A drone's only button switches it on and, in an emergency, cuts its motors. It passes a finger's push to a small switch on the board below.

Heights are from the top of the released switch plunger, on its axis.
- Plunger: 2.5 mm across, 1.6 N, 0.25 mm of travel. Its own dome returns it. The switch body, 4.5 mm square, has its top at -1.8 mm.
- Shell opening: 16.4 × 8.9 mm with round ends, centred on the plunger. The shell's underside is at +3.6 mm and its outside at about +5.5 mm.
- The button must be easy to find by touch, work when pressed off centre, and never drop out.
- The shell must never hold the switch down.
- It is dropped in from above before the shell goes on, with no fixing of its own.
- Colour: lime, not painted.
- 100,000 a year.

With only 0.25 mm of travel, the heights matter most. The button is an injection moulding in lime ABS, coloured right through.

Its top is 16 × 8.5 mm, with 0.2 mm of play all round in the opening, and stands at +7.2 mm, proud of the shell, with edges rounded to 1.1 mm. A flange of 18 × 10.5 mm is wider than the opening, so the button stays in. The flange's upper face lies at +3.2 mm, which leaves 0.4 mm to the shell: the shell can't press it down.

A central stem carries the push. Its end is a socket 3.1 mm wide and 0.9 mm deep that sits loosely over the plunger, so the button stays on it when pressed off centre. The body is hollow with a 1.1 mm top, and a cross rib joins stem and sides. All of it opens downward, so a plain two-part tool makes it.

A cross rib 3.8 mm thick would merge with a nearly solid stem into a lump 3.6 mm through. The 1.1 mm top would sink visibly over it. So the rib is only 0.6 mm thick and the stem 4.5 mm across, which leaves 0.7 mm of wall round the socket and 0.7 mm of tool steel between stem and sides. A bore of only 1.2 mm above the socket would still leave 1.7 mm of plastic round it under the 1.1 mm top. So the socket's 3.1 mm bore runs on to the underside of the top, with one 0.6 mm rib across it, along the button's long side; the rib's lower end, 0.9 mm inside the socket, presses the plunger. The stem's wall is then under 0.9 mm all the way up, and draft thickens the ribs to 0.75 mm at most where they meet the top. A matt texture on the top hides the slight sink that the stem still leaves.

The part in CadQuery (millimetres):

```python
"""Button. The top of the released plunger is at z = 32.6, and the long side lies along y."""

import math
import cadquery as cq

WALL = 1.1
DRAFT, BOSS_DRAFT, LEAD_IN = 1, 0.7, 0.3
BUTTON_L = 16
BUTTON_W = 8.5
COLLAR_Z = 36.2
RIB_T = 1


def peg(root, tip, d, draft):
    """A round boss or core pin from its root height to its tip height, d across at the tip."""
    height = abs(tip - root)
    way = math.copysign(1, tip - root)
    root_r = d / 2 + height * math.tan(math.radians(draft))
    return cq.Workplane(obj=cq.Solid.makeCone(root_r, d / 2, height, cq.Vector(0, 0, root), cq.Vector(0, 0, way)))


def lead_in(mouth, inward, d):
    """The chamfer at the mouth of a hole of d that runs up (1) or down (-1)."""
    return peg(mouth - inward * 0.05, mouth + inward * (LEAD_IN + 0.05), d - 0.1, 45)


def pad(x, y, root, tip, draft):
    """A rib from its root height to its tip height, where it is x by y."""
    grow = abs(tip - root) * math.tan(math.radians(draft))
    return (
        cq.Workplane("XY", origin=(0, 0, tip))
        .rect(x, y)
        .workplane(offset=root - tip)
        .rect(x + 2 * grow, y + 2 * grow)
        .loft(ruled=True)
    )


BOARD_T = 0.8
BOARD_Z = 26.8
BOARD_TOP = BOARD_Z + BOARD_T
PLUNGER_D = 2.5
PLUNGER_TOP = 5
BUTTON_TOP, FLANGE_Z = 39.8, COLLAR_Z - 0.4  # the flange stays clear of the shell, so that the shell can't hold the switch down

seat, socket_d = BOARD_TOP + PLUNGER_TOP, PLUNGER_D + 0.6
stem_end = seat - 0.9

button = (
    cq.Workplane("XY", origin=(0, 0, FLANGE_Z))
    .slot2D(BUTTON_L, BUTTON_W, 90)
    .extrude(BUTTON_TOP - FLANGE_Z, taper=DRAFT)
    .faces(">Z")
    .edges()
    .fillet(1.1)
)

# Flange, hollow, and the stem that rests loosely on the switch's plunger
flange = (
    cq.Workplane("XY", origin=(0, 0, FLANGE_Z - RIB_T))
    .slot2D(BUTTON_L + 2, BUTTON_W + 2, 90)
    .extrude(RIB_T)
)
hollow = (
    cq.Workplane("XY", origin=(0, 0, FLANGE_Z - RIB_T))
    .slot2D(BUTTON_L - 2.2, BUTTON_W - 2.2, 90)
    .extrude(BUTTON_TOP - FLANGE_Z + RIB_T - WALL, taper=DRAFT)
)
button = (
    button.union(flange)
    .cut(hollow)
    .union(peg(BUTTON_TOP - WALL, stem_end, socket_d + 1.4, BOSS_DRAFT))
    .union(pad(BUTTON_W - 1.2, 0.6, BUTTON_TOP - WALL, FLANGE_Z - RIB_T, BOSS_DRAFT))
)

# The bore runs up to the top, so that no thick plastic lies under it; with its draft it is socket_d wide at the mouth
button = button.cut(peg(stem_end - 1, BUTTON_TOP - WALL, socket_d - 0.17, BOSS_DRAFT)).cut(lead_in(stem_end, 1, socket_d))

# The rib across the bore, whose lower end presses the plunger
button = button.union(pad(0.6, 3.8, BUTTON_TOP - WALL, seat, BOSS_DRAFT))

result = button
```
